- Carries a 76 mm robot wheel on a gearmotor's output shaft and passes on its torque.
- Datum: the gearbox's front face. A boss of 12 mm diameter stands 6 mm out of it. The shaft is 5.97 mm thick, reaches 30 mm out, and from 8 mm onward has a flat, 5.5 mm across.
- The wheel's web seats 18 mm from the datum. It has an 8 mm centre hole and four 3.7 mm holes on a 16 mm circle for 6-32 screws that enter from outside.
- Torque: 2.1 N m at stall. Radial load: 18 N.
- Pupils mount and remove it with a hex key.
- Needed: 10,000 a year, for indoor use.

Two jobs meet here: centring a wheel and gripping a shaft with a flat. I turn the hub from 6061-T6 bar, 22.5 mm in diameter and 8 mm thick, so its back stays 4 mm clear of the gearbox's boss. A spigot of 7.9 x 2 mm centres the wheel, and the bore is reamed to 6 mm.

Four tapped holes run right through on the 16 mm circle. At stall each screw takes 2.1 / (4 x 0.008) = 66 N.

One 10-32 set screw presses on the flat. Its point bears about 1.2 mm off the axis, so stall loads it with some 1.75 kN. About 7.5 mm of its thread is engaged, and the shear there stays near 31 MPa. The screw comes in at 45°, between two of the tapped holes, where 1.5 mm of metal remains on each side. Edges have 0.4 mm chamfers, and the hub is anodised.

The part in CadQuery (millimetres):

```python
"""Motor hub. The wheel's web seats on z = 0, the spigot above it; the gearbox's front face lies at z = -18."""

import math
import cadquery as cq

RING = 8  # radius of the small holes' circle
THREAD_D = 3.5
SET_D = 4.8
MOTOR_BORE = 6
HUB_D, HUB_T, SPIGOT_D, SPIGOT_H = 22.5, 8, 7.9, 2
EDGE = 0.4  # chamfer on turned pieces


def polar(r, angle):
    return r * math.cos(math.radians(angle)), r * math.sin(math.radians(angle))


SET_ANGLE = 45  # a hub's set screw lies between two of its tapped holes
SET_WAY = (*polar(1, SET_ANGLE), 0)
bore = MOTOR_BORE

part = (
    cq.Workplane("XY")
    .circle(HUB_D / 2)
    .extrude(-HUB_T)
    .edges("%CIRCLE")
    .chamfer(EDGE)
)
spigot = (
    cq.Workplane("XY")
    .circle(SPIGOT_D / 2)
    .extrude(SPIGOT_H)
    .faces(">Z")
    .edges()
    .chamfer(EDGE)
)
part = (
    part.union(spigot)
    .faces(">Z")
    .workplane(origin=(0, 0, 0))
    .hole(bore)
    .polarArray(RING, 0, 360, 4)
    .hole(THREAD_D)
)
set_hole = (
    cq.Workplane(cq.Plane(origin=(0, 0, -HUB_T / 2), xDir=(0, 0, 1), normal=SET_WAY))
    .circle(SET_D / 2)
    .extrude(HUB_D)
)

result = part.cut(set_hole)
```
